- The replaceable sealing face of a glue valve, at the lower end of its nozzle.
- It sits in a stainless pocket 5 mm across and 4 mm deep. The pocket's upper edge is the datum. A 6 mm glue chamber lies above it, and a 1.5 mm outlet leaves the middle of its floor.
- A stainless rod closes on it from above. The rod's 90 degree point starts at 3.36 mm across and ends in a 1 mm flat.
- Closing force: 195 N at most. The rod lifts 2 mm.
- Glue at 3.5 bar must not pass when shut, nor creep round the outside.
- Cleaned with isopropyl alcohol.
- 300 a year.

A steel point seals best on something softer that gives a little, so the seat is acetal. It turns cleanly and stands isopropyl alcohol.

A 90 degree cone matches the rod. It opens to 3.5 mm, just wider than the point, and narrows over 1 mm of depth to a 1.5 mm hole in line with the outlet. The rod bears between 3.36 and 1.5 mm across, a projected area of 7.1 mm². At 195 N that is 28 MPa, which acetal carries; wear over many strokes is to be tested.

The outside is 5.1 mm for a 5 mm pocket. This press fit holds the seat and closes the way round it. A 0.3 mm chamfer starts it straight. At 4 mm long it fills the pocket, so the closing force goes into the steel floor.

Bore and cone are cut in one set-up to keep them concentric.

The part in build123d (millimetres):

```python
"""Valve seat."""

from build123d import *

PLASTIC_PRESS = 0.1
LEAD_IN = 0.3
SEAT_D = 5
SEAT_H = 4
SEAT_MOUTH = 3.5
ORIFICE = 1.5


def outline(points, mode=Mode.ADD):
    turning = sum(a[0] * b[1] - a[1] * b[0] for a, b in zip(points, points[1:] + points[:1]))
    Polygon(*(points if turning > 0 else points[::-1]), align=None, mode=mode)


def turned(profile):
    """A body of revolution about z from (radius, z) corners."""
    with BuildSketch(Plane.XZ) as sketch:
        outline(profile)
    revolve(sketch.sketch, Axis.Z)


r = (SEAT_D + PLASTIC_PRESS) / 2
with BuildPart() as part:  # the rod presses into its cone with 28 MPa at most
    turned([(ORIFICE / 2, -SEAT_H), (r - LEAD_IN, -SEAT_H), (r, LEAD_IN - SEAT_H), (r, 0), (SEAT_MOUTH / 2, 0), (ORIFICE / 2, (ORIFICE - SEAT_MOUTH) / 2)])

result = part.part
```
